Between the two sliding jaws of a turning gripper, this part supports the top of the drive pinion and stops the jaws. Datum: turntable top and pinion axis; the jaws slide along x.

- Turntable: 53 mm diameter; M2 threads at (±21.6, ±4.75), 2 mm dowels at (±18, 0) standing 2.5 mm up; low ribs from y = ±7.8 outward.
- Right jaw: occupies y from 2.6 to 8. Closed, its heel ends at x = -14. After 10.2 mm of opening, a step in its underside arrives at x = +14. The heel's underside is at 2.7, the rest at 5.3. The left jaw is the same, turned by 180°. Both carry covers at height 20.
- Pinion: 7.3 mm diameter from 8.8 to 14.2; a 4.9 mm neck up to 15; then a 1.96 mm tip up to 19.3, running in a 2 × 3 × 3 mm bronze bush.
- Loads: 35 N from each jaw at a stop, or 70 N if one arrives first; 70 N along x and 25 N along y on the pinion, whose next bearing is centred at -4.5.
- 1,000 a year.

Only 5.2 mm is free between the jaws, so the bridge is a rib 4.5 mm thick, with 0.35 mm of air a side. It is 19.6 mm high, under the jaws' covers. The pinion is wider than the rib and passes through a window 10 mm wide and 15.5 mm high.

With 70 N on the pinion, the bush takes 70 × 16 / 22.3 = 50 N. Its seat leaves only 0.65 mm of wall to each side of the rib, but this load runs along the rib, where the metal is solid; only 18 N push across it. The seat is 3.2 mm, wider than the bush, so the bush can be bonded where the shaft's tip puts it.

Feet 5 mm high pass under the jaws' upper part with 0.3 mm to spare. Their inner faces at x = ±14 stop the jaws at both ends. Dowels take that push; the M2 screws only hold down. Gussets with a 5 mm radius join rib and feet.

It is milled from 6061 and anodised.

The part in CadQuery (millimetres):

```python
"""Bridge."""

import cadquery as cq


def four(x, y):
    return [(x, y), (-x, y), (-x, -y), (x, -y)]


def two(x, y):
    return [(x, y), (-x, -y)]


CLEAR = {2: 2.4, 2.5: 2.9}
REAM_STOCK, REAM_ROOM = 0.2, 0.6  # a blind reamed hole is drilled so much smaller and deeper
DOWEL_HOLE = 2.02
EDGE, SMALL_LEAD = 0.3, 0.15  # broken edges and lead-ins
DOWEL_DEPTH = 3
TIP_D = 2
BUSH_SEAT = 3.2
BUSH_FLOOR = 0.8
WALL_L = 38
RIB_T, RIB_H = 4.5, 19.6
BRIDGE_L, FOOT_W, FOOT_H, FOOT_R, GUSSET_H, GUSSET_R = 50, 15.4, 5, 2, 9.5, 5
FOOT_SCREWS, FOOT_COUNTERBORE = four(21.6, 4.75), 4.8
FOOT_SCREW, FOOT_SCREW_SEAT = 2, 3  # M2 holds the feet down; the dowels take the jaws' push on the stops
FOOT_DOWELS = two(18, 0)
WINDOW_W, WINDOW_H, WINDOW_R = 10, 15.5, 2.1  # round the pinion
JAW_L = 28
BUSH_Z = WINDOW_H + BUSH_FLOOR
ON_FLOOR = (True, True, False)


def rib():
    """The bridge's rib with a gusset at each end: x along it, z up."""
    toe = BRIDGE_L / 2 - EDGE
    half = [(toe, 0), (toe, FOOT_H), (WALL_L / 2, GUSSET_H), (WALL_L / 2, RIB_H)]
    return (
        cq.Workplane("XZ", origin=(0, RIB_T / 2, 0))
        .polyline(half + [(-x, z) for x, z in reversed(half)])
        .close()
        .extrude(RIB_T)
        .edges("|Y")
        .edges(">>Z[-2]")
        .fillet(GUSSET_R)
    )


window = (
    cq.Workplane("XY")
    .box(WINDOW_W, 2 * RIB_T, 2 * WINDOW_H)
    .edges("|Y")
    .fillet(WINDOW_R)
)

# The feet's inner faces are the jaws' stops
bridge = (
    cq.Workplane("XY")
    .box(BRIDGE_L, FOOT_W, FOOT_H, centered=ON_FLOOR)
    .edges("|Z")
    .fillet(FOOT_R)
    .faces(">Z")
    .edges()
    .chamfer(EDGE)
    .cut(cq.Workplane("XY").box(JAW_L, FOOT_W, FOOT_H, centered=ON_FLOOR))
    .union(rib())
    .cut(window)
)

bridge = (
    bridge.faces(">Z")
    .workplane(origin=(0, 0, RIB_H))
    .cboreHole(CLEAR[TIP_D], BUSH_SEAT, RIB_H - BUSH_Z)
    .faces(">Z")
    .edges("%CIRCLE")
    .chamfer(SMALL_LEAD)
)

bridge = (
    bridge.faces("<Z")
    .workplane(origin=(0, 0, 0))
    .pushPoints(FOOT_DOWELS)
    .cboreHole(round(DOWEL_HOLE - REAM_STOCK, 1), DOWEL_HOLE, DOWEL_DEPTH, depth=DOWEL_DEPTH + REAM_ROOM)
    .faces("<Z")
    .edges(cq.selectors.RadiusNthSelector(0))
    .chamfer(EDGE)
)

bridge = (
    bridge.copyWorkplane(cq.Workplane("XY", origin=(0, 0, FOOT_H)))
    .pushPoints(FOOT_SCREWS)
    .cboreHole(CLEAR[FOOT_SCREW], FOOT_COUNTERBORE, FOOT_SCREW_SEAT)
)

result = bridge
```
